A cleanroom instrument needs a removable front that also closes its two bevelled corners. Datum: floor level, middle of the front plane; x across, y inward, z up.

- Base: 230 mm wide with nearly square corners, front edge at y 0, upper face at z 10. Hide the joint above it along the front; stay 5 mm off the floor.
- Top plate: z 160 to 165, just behind the front plane; finish flush with its top.
- Corners: 45° planes from (±86, 0) to (±115, 29). Two posts have their faces in these planes, with M4 threads at (±100.5, 14.5), z 43 and 130.
- The side covers' edges lie behind the last 7 mm of each bevel.
- A hand may push the middle with 50 N.
- Wiped with isopropanol; no sharp outer edges.
- 300 a year.

One sheet can close the front and both corners, so I laser-cut it from 1.2 mm DC01 and bend a wing back 45° at each end. The wings lie flat on the posts and take all four M4 screws in 4.5 mm holes, which leaves the front face plain.

Between base and top plate the sheet spans 150 mm. Taking a strip as wide, 50 N gives 1,875 N mm on 36 mm³, or 52 MPa, well below yield.

The main edge stops at z 10.2, because the base's corners stand out under the wings. Only a skirt 166 mm wide runs on down to z 7 and hides the joint.

The panel is too large to tumble. Its outer edges are broken 0.25 mm by brushing, then it is nickel-plated against wear and wiping.

The model, in build123d:

```python
"""Front cover."""

import math
from build123d import *

UP = (0, 0, 1)
FRONT = (0, -1, 0)
SIDES = (1, -1)


def span(size, middle=0):
    return middle - size / 2, middle + size / 2


def on_y(y, points):
    return [(x, y, z) for x, z in points]


CLEAR = {2: 2.4, 2.5: 2.9, 3: 3.4, 4: 4.5, 5: 5.5, 6: 6.6}
BASE_W = 230
BASE_L = 320
BASE_T = 10
HALF_W, HALF_L = BASE_W / 2, BASE_L / 2
TOP_Z, CORNER = 165, 29
POST_X = 97
POST_Y = 142
POST_FACE = (HALF_W + HALF_L - CORNER - POST_X - POST_Y) / math.sqrt(2)
SKIN = 1.2
GAP = 0.2
BRUSHED_EDGE = 0.25  # brushing breaks the cover's cut edges so far; drawn as a chamfer, on the side that a hand meets
SKIRT_Z = 7
SKIRT_R = 2
END_SKIRT = 166
WING_SCREW_Z, WING_NOTCH = (43, 130), (4, 1.2)  # the notch in a wing's top edge, beside the bend: wide, deep


def seat(at, out, x_dir=None):
    """The place of a part whose own z axis points along out."""
    return Plane(origin=at, z_dir=out, x_dir=x_dir).location


def boss(points, along, d, length, mode=Mode.ADD):
    with Locations(*[seat(p, along) for p in points]):
        Cylinder(d / 2, length, align=(Align.CENTER, Align.CENTER, Align.MIN), mode=mode)


def bore(points, along, d, depth):
    """Through holes, or flat-bottomed ones."""
    boss(points, along, d, depth, Mode.SUBTRACT)


def prism(section, axis, limits, mode=Mode.ADD):
    """Extrudes a section between two coordinates. It is drawn in y, z for "X"; x, z for "Y"; x, y for "Z"."""
    low, high = sorted(limits)
    plane = {"X": Plane.YZ.offset(low), "Y": Plane.XZ.offset(-high), "Z": Plane.XY.offset(low)}[axis]
    extrude(plane * section, amount=high - low, dir=plane.z_dir, mode=mode)


def rectangle(u, v, radius=0, corner=0):
    with BuildSketch() as section:
        with Locations((sum(u) / 2, sum(v) / 2)):
            Rectangle(abs(u[1] - u[0]), abs(v[1] - v[0]))
        if radius:
            fillet(section.vertices(), radius)
        if corner:
            chamfer(section.vertices(), corner)
    return section.sketch


def folded(points, t):
    """The section of a sheet whose middle runs through points; every bend has an inside radius of t."""
    points = [Vector(p) for p in points]
    ways = [(b - a).normalized() for a, b in zip(points, points[1:])]
    with BuildSketch() as section:
        with BuildLine():
            ends = []
            for side in SIDES:
                offs = [Vector(-w.Y, w.X) * (side * t / 2) for w in ways]
                here = start = points[0] + offs[0]
                for corner, a, b, off_a, off_b in zip(points[1:], ways, ways[1:], offs, offs[1:]):
                    back = 1.5 * t * math.tan(math.radians(a.get_angle(b)) / 2)
                    Line(here, corner - a * back + off_a)
                    here = corner + b * back + off_b
                    TangentArc(corner - a * back + off_a, here, tangent=a)
                Line(here, points[-1] + offs[-1])
                ends.append((start, points[-1] + offs[-1]))
            for a, b in zip(*ends):
                Line(a, b)
        make_face()
    return section.sketch


def brushed(outside):
    """Breaks the rim of the sheet's skin that looks this way, over its bends too. Screw holes lie under their heads and stay as cut."""
    skin, rim = [max((f for f in faces() if f.normal_at().dot(Vector(outside)) > 0.999), key=lambda f: f.area)], []
    for face in skin:
        for edge in face.edges():
            other = next(f for f in faces() if f != face and edge in f.edges())
            if other.normal_at(edge @ 0.5).dot(face.normal_at(edge @ 0.5)) < 0.999:
                rim.append(edge)
            elif other not in skin:
                skin.append(other)
    chamfer([edge for edge in rim if not edge.is_closed or edge.radius > CLEAR[4]], BRUSHED_EDGE)


screws = []

knee = HALF_W - CORNER + SKIN / 2 * math.tan(math.radians(22.5))
path = [(-knee - CORNER, CORNER - SKIN / 2), (-knee, -SKIN / 2), (knee, -SKIN / 2), (knee + CORNER, CORNER - SKIN / 2)]
with BuildPart() as cover:
    prism(folded(path, SKIN), "Z", (BASE_T + GAP, TOP_Z))
    prism(rectangle(span(END_SKIRT), (SKIRT_Z, 2 * BASE_T), radius=SKIRT_R), "Y", (-SKIN, 0))
    for s in SIDES:
        bore([(s * POST_X, HALF_L - POST_Y, z) for z in WING_SCREW_Z], (s, -1, 0), CLEAR[4], 2 * POST_FACE)
        with Locations(seat((s * knee, -SKIN / 2, TOP_Z), UP, (s, 1, 0)) * Pos(SKIN, 0)):
            Box(WING_NOTCH[0], 2 * SKIN, WING_NOTCH[1], align=(Align.MIN, Align.CENTER, Align.MAX), mode=Mode.SUBTRACT)
    if screws:
        bore(on_y(0, screws), FRONT, CLEAR[4], SKIN)
    brushed(FRONT)

result = cover.part
```
